Two flat cables, 9 mm wide and 1.5 and 1.2 mm thick, feed the motor in the robot's wrist. They coil on edge in a fixed tray, and need a drum that turns with the wrist, ±135°, and winds them on and off.

Datum is the bearing seat's floor in the wrist, outward positive. The floor has a 43 mm square opening with 17.5 mm corners, 3.5 mm deep, into the motor's room. The bearing's outer ring, 47 mm outside and 41 inside, begins at 2 mm. A fixed journal with a 30 mm bore runs from 2 to 19 mm. The coil's room spans 20.5 to 30 mm.

The cables come from the motor side with their plugs on, 10 mm square and 5 mm thick, and must not slip where they leave the drum. Moving bends shouldn't be tighter than about ten thicknesses. Torque is next to nothing; 300 a year.

A square foot, a thin neck and a curved slit in one small piece would need a costly mould. Sintered PA12 gives them directly, and it runs dry against steel.

The foot is a 42.5 mm rounded square that drops into the wrist's opening and drives the drum. Above it a 46.4 mm collar, 1.8 mm high at its rim, is shut in under the bearing's outer ring with 0.2 mm of play. The rim stays outside the inner ring, which stands still.

The neck is 29 mm, so it turns freely in the 30 mm journal and bends the cables at 14.5 mm or more. Its wall is 2 mm, and it narrows to a 14 mm window that the plugs pass. From there a curved slit, 2.4 mm wide, leads the pair out to the rim. Together they measure 2.7 mm, so the slit pinches them. The tight bend inside it never moves.

The model, in FreeCAD:

```python
"""Ribbon drum. The collar's rim meets the bearing's outer ring only.

z points outward; the bearing seat's floor, the brief's datum, lies at z = -17.5.
"""

import math
import FreeCAD as App
import Part
from FreeCAD import Vector


CHANNEL_LEVEL = 46
COUPLER_SEAT = CHANNEL_LEVEL - 1
TRUNNION_BORE = 30
WRIST_BEARING = (35, 47, 7)  # 6807
BEARING_FLOOR = 0.5  # of room behind the bearing, whose outer ring slides in its seat; the collar's rim takes 0.3 of it
BARREL_SIDE = 36.5
WRIST_ROOM = (-22, 24)
DRUM_KEY, DRUM_COLLAR = (43, 17.5), 1.5  # a rounded square that drives the ribbons' drum, whose collar is shut in behind the bearing
DRUM_SEAT = BARREL_SIDE - WRIST_BEARING[2] - BEARING_FLOOR - DRUM_COLLAR

RIBBONS, RIBBON_WIDTH = (1.5, 1.2), 9  # power and encoder
SLIT = sum(RIBBONS) - 0.3  # pinches the pair, in the drum and in the tray
DRUM_D, DRUM_WINDOW = TRUNNION_BORE - 1, 14  # the plugs pass the window
COIL_FLOOR = 3
COIL_TOP = COIL_FLOOR + RIBBON_WIDTH + 0.5
COIL_START = 30
SLIT_CENTRE = 8  # from the drum's axis, toward COIL_START
SLIT_RADIUS = (DRUM_D + sum(RIBBONS)) / 2 - SLIT_CENTRE


def cylinder(d, start, end):
    return Part.makeCylinder(d / 2, end - start, Vector(0, 0, start))


def crossing(radius, slit_radius):
    """Where a circle about the drum's axis meets one about the slit's centre, with COIL_START along x."""
    x = (radius**2 - slit_radius**2 + SLIT_CENTRE**2) / (2 * SLIT_CENTRE)
    return Vector(x, -math.sqrt(radius**2 - x**2), COIL_FLOOR)


def arc(start, middle, end):
    return Part.Arc(start, middle, end).toShape()


def drum_head(blunt):
    """The slit head's plan, with its feather edge rounded off."""
    outer, window = DRUM_D / 2, DRUM_WINDOW / 2
    near, far = SLIT_RADIUS - SLIT / 2, SLIT_RADIUS + SLIT / 2
    axis, centre = Vector(0, 0, COIL_FLOOR), Vector(SLIT_CENTRE, 0, COIL_FLOOR)

    tip = crossing(outer, far)
    middle = crossing(outer - blunt, far + blunt)
    rim_end = axis + (middle - axis) * (outer / (outer - blunt))
    slit_end = centre + (middle - centre) * (far / (far + blunt))
    nose = middle + (tip - middle) * (blunt / (tip - middle).Length)

    rim_start = crossing(outer, near)
    window_start, window_end = crossing(window, far), crossing(window, near)
    wire = Part.Wire([
        arc(rim_start, Vector(-outer, 0, COIL_FLOOR), rim_end),
        arc(rim_end, nose, slit_end),
        arc(slit_end, Vector(SLIT_CENTRE, -far, COIL_FLOOR), window_start),
        arc(window_start, Vector(-window, 0, COIL_FLOOR), window_end),
        arc(window_end, Vector(SLIT_CENTRE, -near, COIL_FLOOR), rim_start),
    ])
    return Part.Face(wire).rotated(Vector(0, 0, 0), Vector(0, 0, 1), COIL_START)


foot, collar, key = WRIST_ROOM[1] - COUPLER_SEAT, DRUM_SEAT - COUPLER_SEAT, DRUM_KEY[0] - 0.5

block = Part.makeBox(key, key, collar - foot, Vector(-key / 2, -key / 2, foot))
corners = [e for e in block.Edges if e.BoundBox.ZLength > (collar - foot) / 2]
block = block.makeFillet(DRUM_KEY[1] - 0.25, corners)

flange = cylinder(WRIST_BEARING[1] - 0.6, collar, collar + 1.2)
barrel = cylinder(DRUM_D, collar, COIL_FLOOR)
rim_top = collar + DRUM_COLLAR + 0.3
rim = cylinder(WRIST_BEARING[1] - 0.6, collar, rim_top).cut(cylinder(WRIST_BEARING[1] - 5, collar, rim_top))
drum = block.multiFuse([flange, barrel, rim]).removeSplitter()

profile = [(0, foot), (DRUM_D, foot), (DRUM_D - 4, foot + 2), (DRUM_D - 4, COIL_FLOOR - 7),
           (DRUM_WINDOW, COIL_FLOOR - 1), (DRUM_WINDOW, COIL_FLOOR), (0, COIL_FLOOR), (0, foot)]
half = Part.Face(Part.makePolygon([Vector(d / 2, 0, z) for d, z in profile]))
drum = drum.cut(half.revolve(Vector(0, 0, 0), Vector(0, 0, 1), 360))

head = drum_head(0.6).extrude(Vector(0, 0, COIL_TOP - 0.5 - COIL_FLOOR))
result = drum.fuse(head)
Part.show(result)
```
